A belt-driven wrist joint needs a part that holds its motor beside the bearing housing; 250 a year. Datum: the joint's axis, on the housing's end face, z toward the motor. The face is tapped M4 at y ±23, z ±22. A 42 mm bearing lies flush in it and must be kept in; a 35 mm spacer turns in front of its inner ring. The motor is a NEMA 17 of 0.4 kg: four M3 threads on a 31 mm square, a 22 mm pilot, and its body on the housing's side. A 2 mm pitch belt of 110 teeth joins 16 and 80 teeth, so the axes are 58.4 mm apart, and the belt must be tightened at assembly. It runs 8.5 mm from the face and pulls with up to 60 N. Walls stand at y ±29, and a cover at z 100.

One flat plate can do all three jobs: carry the motor, keep the bearing in and set the belt. It is laser-cut from 3 mm 6061-T6 with no further machining, only tumbled to take off the burrs.

The plate is 56 mm wide, 1 mm clear of each wall, and about 109 mm long. A 37 mm hole on the joint's axis overlaps the bearing's outer ring by 2.5 mm and leaves 1 mm round the turning spacer.

The motor's pilot and its four screws sit in slots that allow 1 mm each way along the line between the axes. The motor is slid to tighten the belt and then clamped, so there is no idler.

The belt runs 7 mm from the plate's middle: 60 x 7 = 420 N mm, plus about 100 from the motor's weight. Across the upper M4 holes the section has 47 x 3²/6 = 70 mm³, so the stress is about 7 MPa.

CAD program (build123d, mm):

```python
"""Motor plate. x runs along the joint's axis, and the housing's end face, the brief's datum, lies at x = 76."""

import math
from build123d import *

CUT = Mode.SUBTRACT
X = Vector(1, 0, 0)
Z = Vector(0, 0, 1)
CLEAR = {2.5: 2.9, 3: 3.4, 4: 4.5, 5: 5.5, 6: 6.6, 8: 9, 10: 10.5, 22: 22.5}


def tan(degrees):
    return math.tan(math.radians(degrees))


def rim(corners):
    """A closed wire through corners (x, y) or (x, y, radius)."""
    points, stops, edges = [Vector(*c[:2]) for c in corners], [], []
    for k, corner in enumerate(corners):
        here = points[k]
        a, b = (points[k - 1] - here).normalized(), (points[(k + 1) % len(points)] - here).normalized()
        radius, half = corner[2] if len(corner) > 2 else 0, math.radians(a.get_angle(b)) / 2
        reach = radius / math.tan(half)
        stops.append((here + a * reach, here + (a + b).normalized() * (radius / math.sin(half) - radius), here + b * reach) if reach > 1e-6 else (here,))
    for k, stop in enumerate(stops):
        if len(stop) == 3:
            edges.append(Edge.make_three_point_arc(*stop))
        edges.append(Edge.make_line(stop[-1], stops[(k + 1) % len(stops)][0]))
    return Wire(edges)


def outline(corners):
    face = Face(rim(corners))
    return face if face.normal_at().Z > 0 else -face


def rectangle(x0, x1, y0, y1, radius=0):
    return [(x0, y0, radius), (x1, y0, radius), (x1, y1, radius), (x0, y1, radius)]


def rod(at, along, d, length, draft=0):
    plane = Plane(Vector(at), z_dir=Vector(along))
    return Solid.make_cone(d / 2, d / 2 - length * tan(draft), length, plane) if draft else Solid.make_cylinder(d / 2, length, plane)


def holes(places, along, d, depth):
    add([rod(at, along, d, depth) for at in places], mode=CUT)


def both(value, middle=0):
    return middle - value, middle + value


def facing(at, along, x_dir=None):
    """The place whose z points along."""
    return Location(Plane(origin=Vector(at), x_dir=None if x_dir is None else Vector(x_dir), z_dir=Vector(along)))


HOUSING_X = (15, 76)
PLATE_SCREWS = [(HOUSING_X[1], y, z) for y in both(23) for z in both(22)]
BELT_PITCH = 2
SMALL_TEETH = 16
LARGE_TEETH = 80
ROLL_BELT = 110
NEMA_HOLES, NEMA_PILOT, PLATE_T = 15.5, 22, 3  # NEMA 17


def belt_span(teeth):
    """The distance between the pulleys that a belt of so many teeth gives."""
    large, small, span = LARGE_TEETH * BELT_PITCH / math.tau, SMALL_TEETH * BELT_PITCH / math.tau, teeth * BELT_PITCH / 3
    for _ in range(30):
        lean = math.asin((large - small) / span)
        span += (teeth * BELT_PITCH - 2 * span * math.cos(lean) - large * (math.pi + 2 * lean) - small * (math.pi - 2 * lean)) / 2
    return span


ROLL_MOTOR = facing((HOUSING_X[1], 0, belt_span(ROLL_BELT)), X, Z)

back, high = HOUSING_X[1], ROLL_MOTOR.position.Z
with BuildPart() as plate:
    with BuildSketch(Plane.YZ.offset(back)):
        add(outline(rectangle(-28, 28, -28, high + 23, 4)))
        Circle(37 / 2, mode=CUT)
        with Locations((0, high)):
            SlotCenterToCenter(2, NEMA_PILOT + 0.4, rotation=90, mode=CUT)  # the motor slides to tighten the belt
            with GridLocations(2 * NEMA_HOLES, 2 * NEMA_HOLES, 2, 2):
                SlotCenterToCenter(2, CLEAR[3], rotation=90, mode=CUT)
    extrude(amount=PLATE_T)
    holes(PLATE_SCREWS, X, CLEAR[4], PLATE_T)

result = plate.part
```
